The rear door of a mower's plastic grass box swings on arms and a gas spring at each side. Their pivot posts need a firm base on the box's 5 mm polyethylene wall.

Datum: the box's tipping axis; x forward, z up.

- Four steel posts, 20 mm in diameter, lie parallel to the tipping axis at (270, 550), (264, 410), (251, 453) and (380, 380). They pass out through the wall and are welded to this part.
- The gas spring pushes with 550 N between the last post and an arm on the first, up to 48 mm outside this part.
- The part goes inside the box. There the wall leans inwards 10° and is flat from z = 330 to 590, and from x = 60 to 775 at the bottom, narrowing to 80 to 740 at the top. Ahead of x = 450 the roof's fall lowers the top edge of the flat steadily, to z = 565 at x = 740. A groove 4 mm deep runs along it at z = 452.
- Three rivets shared with an outside cover pass at (388, 536), (435, 409) and (318, 367).
- Wet grass slides past.
- The same part must fit the left and right walls: 2,000 a year.

Polyethylene creeps under a steady push, so the posts are tied to each other in steel and the wall only holds the plate in place. The plate is S235, 5 mm thick, and flat: turned over, it fits the opposite wall.

A panel 235 mm high holds the four posts in 22 mm holes. The spring's force between two of them then stays mostly within the plate. The posts cross the leaning plate at 10° and need 20 / cos 10° + 5 × tan 10° = 21.2 mm, so 21 mm holes would be 0.2 mm too small.

The posts stick out, so they also try to twist the plate off the wall. A 32 mm strip along the bottom, 686 mm long, and a narrow upright ahead of the panel spread that twist over a large area. Eight rivets of its own and the three shared ones hold it, all in 5.2 mm holes.

Laser cutting makes the outline and holes in one go, with 6 mm corner radii.

CAD program (FreeCAD, mm):

```python
"""Pivot plate."""

import FreeCAD as App
import Part
from FreeCAD import Vector
from math import asin, atan2, cos, degrees, radians, sin, tan

TUMBLE = 10
SKIN = 5
ARM_A = (270, 550)
ARM_C = (-10, 209)
ARM_D = (264, 410)
STRUT_FOOT = (380, 380)
LOWER_SWING = 78.3
PLATE_RIVETS = [(175, 565), (222, 495), (245, 368), (445, 362), (597, 365), (753, 365), (100, 372), (592, 555)]
COVER_AT, COVER_LEAN, COVER_RIVETS = (352, 455), 20, [(62, 65), (62, -72), (-62, -72)]


def polar(r, angle, about=(0, 0)):
    return about[0] + r * cos(radians(angle)), about[1] + r * sin(radians(angle))


def direction(a, b):
    """Direction from a to b."""
    return degrees(atan2(b[1] - a[1], b[0] - a[0]))


def flank(x, z):
    """The place on the catcher's leaning side wall at x and z, measured along the wall from LINING_Z."""
    return x, (z - LINING_Z) / cos(radians(TUMBLE))


def cover_rivets():
    cx, cy = flank(*COVER_AT)
    c, s = cos(radians(COVER_LEAN)), sin(radians(COVER_LEAN))
    return [(cx + x * c - y * s, cy + x * s + y * c) for x, y in COVER_RIVETS]


DOOR_STOP = polar(45, direction(ARM_D, ARM_C) - LOWER_SWING - degrees(asin(23 / 45)), ARM_D)
BOX_POSTS = [ARM_A, ARM_D, STRUT_FOOT, DOOR_STOP]


def post_seats(posts, depth):
    """Where posts, which lie across the machine, pass a wall that is depth inside the catcher's side."""
    return [(x, y + depth * tan(radians(TUMBLE))) for x, y in (flank(*point) for point in posts)]


LINING_Z, LINING_T = 350, 5
LINING = SKIN + 0.7 + LINING_T / 2  # clear of the moulding's rough inside


def drills(points, diameter):
    """Cylinders that reach through the plate at points."""
    return [Part.makeCylinder(diameter / 2, LINING_T + 2, Vector(x, y, -LINING_T / 2 - 1)) for x, y in points]


outline = [(82, 0), (768, 0), (768, 32), (610, 32), (610, 225), (575, 225), (575, 32), (470, 32), (420, 235), (160, 235), (160, 45), (82, 45)]
wire = Part.makePolygon([Vector(x, y, -LINING_T / 2) for x, y in outline + outline[:1]])
plate = Part.Face(wire).extrude(Vector(0, 0, LINING_T))
corners = [e for e in plate.Edges if abs(e.Vertexes[0].Z - e.Vertexes[-1].Z) > LINING_T / 2]
plate = plate.makeFillet(6, corners)

holes = drills(cover_rivets() + [flank(*spot) for spot in PLATE_RIVETS], 5.2)
holes += drills(post_seats(BOX_POSTS, LINING), 22)  # the 20 mm posts cross the plate at TUMBLE

result = plate.cut(holes)
Part.show(result)
```
